The front of a belt guard on a towed sprayer also has to carry the shield round the PTO stub. Design this front plate.

Seen from the rear, from the PTO shaft's axis, x right and z up:
- The 34.9 mm shaft passes through at 540 rpm.
- The shield is a rolled sheet of 125 mm outside radius about the shaft, standing 230 mm forward from your plate. It is open over the lowest 40°.
- The guard's rim stands on the plate's rear face. It has round ends of radius 114 about (-12, 19) and (-135, 211), joined by straight sides.
- A square drawbar, 76.2 mm, runs past, centred 137 mm below the shaft.
- Two posts behind the plate, at (-100, 103) and (-30, 101), end in M8 threads.

The assembly must come off for a belt change. A chain from the cardan guard tugs lightly on the shield. Mud, rain, 60 a year.

Rim, plate and shield come off as one welded unit, so this plate is the base that the other sheets stand on. It is a flat laser blank of 1.9 mm mild steel, the same gauge as the sheets welded to it, painted black.

The outline is the rim's slot shape joined to a disc of 128 mm radius about the shaft. The disc reaches 3 mm beyond the shield, which leaves a ledge for the fillet weld. It would run into the drawbar, so an 82.2 mm wide notch, open below, clears the drawbar by 3 mm at the top and on both sides. The drawbar then closes the gap that the shield leaves underneath.

The shaft's hole is 44.9 mm, 5 mm clear all round. Two 9 mm holes take M8 screws into the posts. Only those two hold the guard, so one spanner frees it for a belt change once the cardan shaft is off. Nothing needs bending.

The model, in FreeCAD:

```python
"""Belt guard face. It carries the PTO shield, and is notched for the drawbar.

The origin lies at ground level, 375 below the PTO shaft's axis. Seen from the rear, x is right and y is up;
z runs to the rear from the face that carries the shield.
"""

import FreeCAD as App
import Part
from FreeCAD import Vector

GA14 = 1.9
CLEAR = {5: 5.5, 6: 6.6, 8: 9, 10: 11, 12: 13.5, 16: 17.5}  # clearance holes, ISO 273
DRAWBAR = 76.2
DRAWBAR_Z = 238
FAN_Z = 580
MODULE = 2.5
TEETH = {"input": 55, "lay pinion": 25, "lay wheel": 64, "output": 20}
LAY_Y = MODULE * (TEETH["input"] + TEETH["lay pinion"]) / 2
OUT_Y = LAY_Y + MODULE * (TEETH["lay wheel"] + TEETH["output"]) / 2
PTO_Z = FAN_Z - OUT_Y
PTO_D = 34.9
GUARD_R = 114
GUARD_POSTS = ((-100, 478), (-30, 476))
GUARD_ENDS = ((-12, 394), (-135, 586))  # the centres of its round ends leave room for the belts' take-up
SHIELD_R = 125
GUARD_WAY = Vector(*GUARD_ENDS[1]) - Vector(*GUARD_ENDS[0])


def guard_outline():
    """As seen from the rear."""
    low, high = Vector(*GUARD_ENDS[0]), Vector(*GUARD_ENDS[1])
    along = GUARD_WAY * (GUARD_R / GUARD_WAY.Length)
    side = Vector(-along.y, along.x, 0)
    return Part.Face(Part.Wire([
        Part.LineSegment(low - side, high - side).toShape(),
        Part.Arc(high - side, high + along, high + side).toShape(),
        Part.LineSegment(high + side, low + side).toShape(),
        Part.Arc(low + side, low - along, low - side).toShape(),
    ]))


pto = Vector(0, PTO_Z, 0)
face = guard_outline().extrude(Vector(0, 0, GA14))
# the shield's seam is turned down into the drawbar notch
shield = Part.makeCylinder(SHIELD_R + 3, GA14, pto).rotated(pto, Vector(0, 0, 1), -90)
face = face.fuse(shield).removeSplitter()

notch = DRAWBAR + 6
cuts = [
    Part.makeCylinder(PTO_D / 2 + 5, GA14, pto),
    Part.makeBox(notch, notch, GA14, Vector(-notch / 2, DRAWBAR_Z - notch / 2, 0)),
]
for x, y in GUARD_POSTS:
    cuts.append(Part.makeCylinder(CLEAR[8] / 2, GA14, Vector(x, y, 0)))

result = face.cut(cuts).removeSplitter()
Part.show(result)
```
